One water line has to feed six soft fingers evenly, and the crew must see trapped air on its way. This piece does both, and joins the head to the wand.

Take the middle of the underside as datum, x lengthwise. Below are two rails, 89 mm long and 33 mm across their outsides. M2 screws come up from them on 83 × 27 mm and reach 12.5 mm past the rails. The rails have four spare holes on 65 × 27 mm; match them. A 32 mm flange sits on top, held by M2 bolts from below on a 19 mm square; these allow a thickness of 11 mm.

Fittings have M5 studs, 4 mm long, and seal on flat washers 8 mm across. Six point down on the centre line at 12.3 mm pitch, one is the inlet at −x, and one a bleed at +x.

Pressure 0.414 bar, sea water, 55 g at most. We need 10 a year.

Air must be visible, so the material is clear. Cast acrylic mills and taps well, and the bar weighs about 31 g. The same bar in aluminium would weigh 70 g, over the limit.

It is 89 × 33 × 9.5 mm, to match the rails. One straight gallery joins all eight ports. At 4 mm it passes the 4.2 mm tapping holes at the ends, so a drill reaches the middle from each side, 44.5 mm deep. It lies 5 mm above the underside, which leaves 2 mm of acrylic over the M5 end threads.

The outlets are drilled 6.2 mm deep and break into the gallery. The faces round all ports stay flat for the washers.

The corner holes are tapped M2, so no nuts are needed there. The flange bolts and the spare holes get 2.2 mm clearance.

The part in CadQuery (millimetres):

```python
"""Manifold."""

import cadquery as cq

BAR_L, BAR_W, BAR_T, BAR_CORNER_R, BAR_EDGE = 89, 33, 9.5, 1, 0.3
CORNER_PITCH, SPARE_PITCH, BOLT_PITCH = (83, 27), (65, 27), (19, 19)
GALLERY_H = 5  # height in the bar of the one channel that feeds all fingers
GALLERY_D = 4  # wide enough for a drill to reach the middle from each end port
PORTS, PORT_PITCH = 6, 12.3
PORT_THREAD, PORT_THREAD_PITCH = 5, 0.8  # M5, sealed by a gasket on the flat face round its mouth
PORT_THREAD_L, PORT_DEPTH = 4.8, 6.2
PORT_DRILL = PORT_THREAD - PORT_THREAD_PITCH
M2 = 2
M2_CLEAR = 2.2

bar = (
    cq.Workplane("XY")
    .box(BAR_L, BAR_W, BAR_T, centered=(True, True, False))
    .edges("|Z")
    .fillet(BAR_CORNER_R)
    .faces("<Z or >Z")
    .edges()
    .chamfer(BAR_EDGE)
)
for pitch, diameter in ((CORNER_PITCH, M2), (SPARE_PITCH, M2_CLEAR), (BOLT_PITCH, M2_CLEAR)):
    bar = bar.faces(">Z").workplane(origin=(0, 0, 0)).rarray(*pitch, 2, 2).hole(diameter)

bar = bar.faces(">X").workplane(origin=(0, 0, GALLERY_H)).hole(GALLERY_D)

# Inlet, bleed and six outlet ports
for diameter, depth in ((PORT_THREAD, PORT_THREAD_L), (PORT_DRILL, PORT_DEPTH)):
    for end in ("<X", ">X"):
        bar = bar.faces(end).workplane(origin=(0, 0, GALLERY_H)).hole(diameter, depth)
    bar = (
        bar.faces("<Z")
        .workplane(origin=(0, 0, 0))
        .rarray(PORT_PITCH, 1, PORTS, 1)
        .hole(diameter, depth)
    )

result = bar
```
